When a machine presses a breathing bag from above, the bag tries to slide, slew and tip. This part steadies it by the round cap at its rear end, yet the bag must lift straight out by hand. Take the deck's surface under the bag's middle as datum. The cap is 62 mm across, 63.4 mm over its grip ribs, and 10 mm thick, its front face 100 mm behind the datum; its centre moves between about 42 and 70 mm high with each breath. In front of it is a 58 mm neck, and behind it tube ports within a 43 mm circle.

The only place to fix it is an upright panel 65 mm behind the datum, with M4 threads 23 mm either side of centre and 22 mm below the deck. The bag set weighs 0.35 kg. It is an indoor product, 25 a year.

The cap needs freedom up and down and none in the other directions, so I make a fork with a groove, open at the top. The groove is 64.4 mm wide and 10.8 mm long: easy sliding, with 0.4 mm at each face of the cap. Lips in front and behind hold the cap, and their openings of 58.8 and 44 mm pass the neck and the ports. The mouth flares so the bag finds its way in.

The fork stands 92 mm high, above the cap's centre at its highest. A 16 mm wide stem joins it to a 64 mm flange on the panel.

With grooves inside grooves and only light loads, printing suits it better than milling. I print it in PETG, upright on the common flat underside of flange and stem. The fork's flanks rise from the stem at 45 degrees, so they need no support.

CAD program (CadQuery, mm):

```python
"""Neck holder. Its origin lies on the deck under the bag's middle. The groove keeps the bag from sliding, slewing and tipping; it lifts straight out."""

import math
import cadquery as cq


def sin(degrees):
    return math.sin(math.radians(degrees))


def cos(degrees):
    return math.cos(math.radians(degrees))


CLEAR = {3: 3.4, 4: 4.5, 5: 5.5}  # clearance holes
DECK_DEPTH = 130
BACK = DECK_DEPTH / 2
BAG_ENDS = (-112, 100)
INTAKE_D = 58
INTAKE_CAP = (62, 10)  # diameter, length
HOLDER_LOW_H, HOLDER_H, HOLDER_WALL, HOLDER_PLAY = 40, 92, 5, 0.4
HOLDER_GROOVE_W, HOLDER_PORTS_W, HOLDER_LIPS, HOLDER_MOUTH = 64.4, 44, (5, 4), (2, 6)  # front and rear lip; lead-in: wide, deep
HOLDER_STEM_W, HOLDER_DROP, HOLDER_FLANGE = 16, 32, (64, 6)
HOLDER_SCREWS = [(k * 23, -22) for k in (-1, 1)]  # from the bag's middle and the deck's top

HOLDER_GROOVE = (BAG_ENDS[1] - HOLDER_PLAY, BAG_ENDS[1] + INTAKE_CAP[1] + HOLDER_PLAY)
HOLDER_FACES = (HOLDER_GROOVE[0] - HOLDER_LIPS[0], HOLDER_GROOVE[1] + HOLDER_LIPS[1])


def fork_slot(width, start, end):
    """Open at the top, with a lead-in."""
    flare, deep = HOLDER_MOUTH
    return (
        cq.Workplane("XZ", origin=(0, start, 0))
        .moveTo(-width / 2, HOLDER_LOW_H)
        .threePointArc((0, HOLDER_LOW_H - width / 2), (width / 2, HOLDER_LOW_H))
        .lineTo(width / 2, HOLDER_H - deep)
        .lineTo(width / 2 + flare, HOLDER_H)
        .lineTo(-width / 2 - flare, HOLDER_H)
        .lineTo(-width / 2, HOLDER_H - deep)
        .close()
        .extrude(start - end)
    )


r, stem, (flare, deep), (front, rear) = HOLDER_GROOVE_W / 2 + HOLDER_WALL, HOLDER_STEM_W / 2, HOLDER_MOUTH, HOLDER_GROOVE
tip = HOLDER_LOW_H - r / sin(45)  # the flanks rise from the stem at 45 degrees
holder = (
    cq.Workplane("XZ", origin=(0, HOLDER_FACES[0], 0))
    .moveTo(-stem, -HOLDER_DROP)
    .lineTo(stem, -HOLDER_DROP)
    .lineTo(stem, tip + stem)
    .lineTo(r * cos(45), HOLDER_LOW_H - r * sin(45))
    .threePointArc((r * cos(22.5), HOLDER_LOW_H - r * sin(22.5)), (r, HOLDER_LOW_H))
    .lineTo(r, HOLDER_H)
    .lineTo(-r, HOLDER_H)
    .lineTo(-r, HOLDER_LOW_H)
    .threePointArc((-r * cos(22.5), HOLDER_LOW_H - r * sin(22.5)), (-r * cos(45), HOLDER_LOW_H - r * sin(45)))
    .lineTo(-stem, tip + stem)
    .close()
    .extrude(HOLDER_FACES[0] - HOLDER_FACES[1])
)
slots = [(INTAKE_D + 2 * HOLDER_PLAY, HOLDER_FACES[0], front), (HOLDER_GROOVE_W, front, rear),
         (HOLDER_PORTS_W, rear, HOLDER_FACES[1])]
for width, start, end in slots:
    holder = holder.cut(fork_slot(width, start, end))

groove_mouth = (
    cq.Workplane("YZ")
    .polyline([(front, HOLDER_H - deep), (rear, HOLDER_H - deep), (rear + flare, HOLDER_H), (front - flare, HOLDER_H)])
    .close()
    .extrude(HOLDER_GROOVE_W / 2, both=True)
)
bracket = cq.Workplane("XY", origin=(0, BACK, -HOLDER_DROP))
holder = (
    holder.cut(groove_mouth)
    .union(bracket.box(HOLDER_STEM_W, HOLDER_FACES[0] - BACK, HOLDER_DROP, centered=(True, False, False)))
    .union(bracket.box(*HOLDER_FLANGE, HOLDER_DROP, centered=(True, False, False)))
)
holder = (
    holder.edges("|Z")
    .edges(cq.selectors.BoxSelector((-HOLDER_FLANGE[0], BACK + 1, -HOLDER_DROP), (HOLDER_FLANGE[0], BACK + HOLDER_FLANGE[1] + 1, 0)))
    .fillet(HOLDER_FLANGE[1] / 2)
)
screws = (
    cq.Workplane("XZ", origin=(0, BACK, 0))
    .pushPoints(HOLDER_SCREWS)
    .circle(CLEAR[4] / 2)
    .extrude(-HOLDER_FLANGE[1])
)

result = holder.cut(screws)
```
